A million of these a year each hold 192 loose pipette tips, stacked every 18.5 mm and gripping one another at about 6 N. From the middle of the lower edge, tips stand at 9 mm pitch in two 8 × 12 blocks centred at x ±40.5; each hangs by a shoulder 5.6 mm across, measures 3.75 mm just below it, and has a 6 mm rim 4.5 mm above. The lowest layer rests on end walls and a centre wall 4.3 mm up, 80 mm apart, and snaps over 8 mm lips at x ±18 and ±63, cresting at y ±58.6 from 1.9 to 3.3 mm up; the top one takes a lid 164.4 × 117.4 mm inside, 4 mm deep, with four 30 mm lands at x ±40.5 that squeeze the long sides by 0.1 mm each and a 1 mm rib across x = 0, and every layer must bear 121 °C steam and 15 N on each tip of a row of 8 or 12, sagging 0.5 mm at most, from a straight-opening tool.

Load on a row of tips must reach supports 80 mm apart, so the 1.5 mm plate has eleven lengthwise ribs, 17 mm deep, between the tip rows. Plate and rib together make the 18.5 mm pitch, and the ribs stand on the layer below. A row of 8 puts 60 N on each of two ribs: about 0.42 mm of sag, before the neighbouring ribs help through the cross ribs. Edge rows are to be tested.

Holes are 4 mm, opening to 4.5 mm at the top, so the tips hang loose under their shoulders. The 4.5 mm high step fits the lid, and a 3 mm groove clears its rib.

Inside the long skirts, four 64 mm beads squeeze the step below by 0.15 mm and snap over the lips. Cross ribs stop short of these skirts below the ledge, so the walls can spring.

Injection moulded polypropylene suits a million a year and the steam. The outside has no undercut, and the 0.25 mm beads strip off the core.

The model, in FreeCAD:

```python
"""Deck. Origin: the middle of the skirt's foot."""

import FreeCAD as App
import Part
from FreeCAD import Vector
from math import cos, hypot, radians, sin, tan

LENGTH, WIDTH = 167, 120  # at the foot of a skirt
CORNER_R = 2
SMALL_R = 1
BLEND_R = 0.4
DRAFT = 1.5
WALL = 1.3
WEB_EDGE, RIB_DRAFT = 0.9, 0.5  # the centre wall of each piece, at its free edge
PLAY = 0.25  # a side, between a skirt and the step inside it
LAYER_PITCH = 18.5
SEAM = 0.2  # a deck stands on its ribs, so its skirt just clears the ledge below
STEP_H, GROOVE = 4.5, 3  # the two raised fields, and the gap between them
PITCH, COLUMNS, ROWS = 9, 8, 12  # pitch 9, for 8- and 12-channel pipettes
FIELD_PITCH = 81
HOLE_D, HOLE_MOUTH_D, HOLE_LEAD, HOLE_DRAFT = 4, 4.5, 0.5, 1  # for a 10 µL tip
PLATE, RIB_EDGE, CROSS_RIB_H = 1.5, 0.75, 11
LAND_L, LAND_LEAD = 64, 1  # centred on each field
BEAD, BEAD_FLAT, BEAD_RAMP = 0.25, 0.5, 30  # proud of its land
GRIP = 0.15  # its squeeze on a step
SLOPE = tan(radians(DRAFT))
STEP_L, STEP_W = LENGTH - 2 * (WALL + PLAY), WIDTH - 2 * (WALL + PLAY)
SKIRT_H = LAYER_PITCH - SEAM
DECK_H = SKIRT_H + STEP_H
RIB_FOOT = DECK_H - LAYER_PITCH  # the plate below, or the base's rim and centre wall, bear here
LAND_X = [FIELD_PITCH / 2]
BEAD_RUN = BEAD / tan(radians(BEAD_RAMP))
BEAD_TOP = LAND_LEAD + BEAD_FLAT + BEAD_RUN
HOLES = [(side * FIELD_PITCH / 2 + (column - (COLUMNS - 1) / 2) * PITCH, (row - (ROWS - 1) / 2) * PITCH)
         for side in (-1, 1) for row in range(ROWS) for column in range(COLUMNS)]
CROSS_RIBS = [side * FIELD_PITCH / 2 + n * 2 * PITCH for side in (-1, 1) for n in (-1, 0, 1)]
Z_AXIS = Vector(0, 0, 1)


def rounded_wire(length, width, radius, z):
    """A rectangle with round corners, centred on the Z axis."""
    x, y = length / 2, width / 2
    cx, cy = x - radius, y - radius
    return Part.Wire([
        Part.LineSegment(Vector(x, -cy, z), Vector(x, cy, z)).toShape(),
        Part.makeCircle(radius, Vector(cx, cy, z), Z_AXIS, 0, 90),
        Part.LineSegment(Vector(cx, y, z), Vector(-cx, y, z)).toShape(),
        Part.makeCircle(radius, Vector(-cx, cy, z), Z_AXIS, 90, 180),
        Part.LineSegment(Vector(-x, cy, z), Vector(-x, -cy, z)).toShape(),
        Part.makeCircle(radius, Vector(-cx, -cy, z), Z_AXIS, 180, 270),
        Part.LineSegment(Vector(-cx, -y, z), Vector(cx, -y, z)).toShape(),
        Part.makeCircle(radius, Vector(cx, -cy, z), Z_AXIS, 270, 360),
    ])


def drafted_block(length, width, radius, bottom, top):
    """A block with round corners, drafted inward from its bottom to its top."""
    inset = (top - bottom) * SLOPE
    return Part.makeLoft([rounded_wire(length, width, radius, bottom),
                          rounded_wire(length - 2 * inset, width - 2 * inset, radius - inset, top)], True, True)


def blend_top(shape, top):
    """Round all edges at the height of the top."""
    return shape.makeFillet(BLEND_R, [e for e in shape.Edges if e.CenterOfMass.z > top - 0.01])


def rib_section(edge, free, root):
    """A drafted rib from its free edge to its root (two heights), blended there into a foot inside the wall."""
    draft = radians(RIB_DRAFT)
    half = edge / 2 + (root - free) * tan(draft)
    foot, sunk = half + 2 * BLEND_R, root + BLEND_R
    run = BLEND_R * tan(radians(45 - RIB_DRAFT / 2))  # from the corner to each end of the blend
    scale = BLEND_R / hypot(run, BLEND_R)
    outline = [(edge / 2, free),
               (half - run * sin(draft), root - run * cos(draft)),
               (half + run - run * scale, root - BLEND_R + BLEND_R * scale),
               (half + run, root),
               (foot, root),
               (foot, sunk)]
    right = [Vector(x, 0, z) for x, z in outline]
    left = [Vector(-x, 0, z) for x, z in outline]
    return Part.Face(Part.Wire([
        Part.Arc(right[1], right[2], right[3]).toShape(),
        Part.makePolygon([right[3], right[4], right[5], left[5], left[4], left[3]]),
        Part.Arc(left[3], left[2], left[1]).toShape(),
        Part.makePolygon([left[1], left[0], right[0], right[1]]),
    ]))


def rib(edge, free, root, length):
    """A rib along Y, centred on the origin."""
    return rib_section(edge, free, root).extrude(Vector(0, length, 0)).translated(Vector(0, -length / 2, 0))


def wall_places(spacing, length, width):
    """Two places on each long side of a rectangle, then one on each end, with +y pointing inward."""
    def place(turn, x, y):
        return App.Placement(Vector(), App.Rotation(Z_AXIS, turn)) * App.Placement(Vector(x, y, 0), App.Rotation())

    sides = [place(turn, x, -width / 2) for turn in (0, 180) for x in (-spacing / 2, spacing / 2)]
    return sides + [place(turn, 0, -length / 2) for turn in (90, 270)]


def pads(along, length, outline):
    """Pads along both long walls. outline: (inward of a step's drafted face, height above its foot)."""
    points = [Vector(-length / 2, inward + z * SLOPE, z) for inward, z in outline]
    bar = Part.Face(Part.makePolygon(points + points[:1])).extrude(Vector(length, 0, 0))
    return [bar.transformed(place.toMatrix()) for x in along for place in wall_places(2 * x, STEP_L, STEP_W)[:4]]


field_l, ceiling, under_plate = (STEP_L - GROOVE) / 2, SKIRT_H - WALL, DECK_H - PLATE
field_x = (field_l + GROOVE) / 2

# the underside
hollow = blend_top(drafted_block(LENGTH - 2 * WALL, WIDTH - 2 * WALL, SMALL_R, 0, ceiling), ceiling)
recess = drafted_block(field_l - 2 * WALL, STEP_W - 2 * WALL, SMALL_R, ceiling, under_plate)
hollow = hollow.fuse([recess.translated(Vector(x, 0, 0)) for x in (-field_x, field_x)]).removeSplitter()
hollow = blend_top(hollow, under_plate)
# Ribs between all rows pass between the collars below; on the base they cross its ends and centre wall
row_rib = rib(RIB_EDGE, RIB_FOOT, under_plate, LENGTH).rotated(Vector(), Z_AXIS, 90)
hollow = hollow.cut([row_rib.translated(Vector(0, (n - (ROWS - 2) / 2) * PITCH, 0))
                     for n in range(ROWS - 1)]).removeSplitter()
# Shorter ribs run between every second column, and a web under the groove.
# Beyond the outer row ribs they reach down only to the ledge, so the long skirts are free to spring
cross_rib = rib(RIB_EDGE, under_plate - CROSS_RIB_H, under_plate, (ROWS - 2) * PITCH)
hollow = hollow.cut([cross_rib.translated(Vector(x, 0, 0)) for x in CROSS_RIBS]).removeSplitter()
ledge_rib = rib(RIB_EDGE, ceiling, under_plate, WIDTH)
web = rib(WEB_EDGE, RIB_FOOT, ceiling, WIDTH)
hollow = hollow.cut([ledge_rib.translated(Vector(x, 0, 0)) for x in CROSS_RIBS] + [web]).removeSplitter()
hollow = hollow.cut(pads(LAND_X, LAND_L, [
    (-PLAY, 0), (GRIP, LAND_LEAD), (GRIP, LAND_LEAD + BEAD_FLAT), (GRIP - BEAD, BEAD_TOP),
    (GRIP - BEAD, ceiling), (-WALL, ceiling), (-WALL, 0)])).removeSplitter()

throat = HOLE_D / 2 + (PLATE - HOLE_LEAD) * tan(radians(HOLE_DRAFT))
hole = Part.makeCone(HOLE_D / 2, throat, PLATE - HOLE_LEAD).fuse(
    Part.makeCone(throat, HOLE_MOUTH_D / 2, HOLE_LEAD, Vector(0, 0, PLATE - HOLE_LEAD)))

deck = drafted_block(LENGTH, WIDTH, CORNER_R, 0, SKIRT_H)
field = drafted_block(field_l, STEP_W, SMALL_R, SKIRT_H, DECK_H)
deck = deck.fuse([field.translated(Vector(x, 0, 0)) for x in (-field_x, field_x)]).removeSplitter()
deck = blend_top(deck, DECK_H)
deck = deck.cut(hollow).removeSplitter()
deck = deck.cut([hole.translated(Vector(x, y, under_plate)) for x, y in HOLES]).removeSplitter()

result = deck
Part.show(result)
```
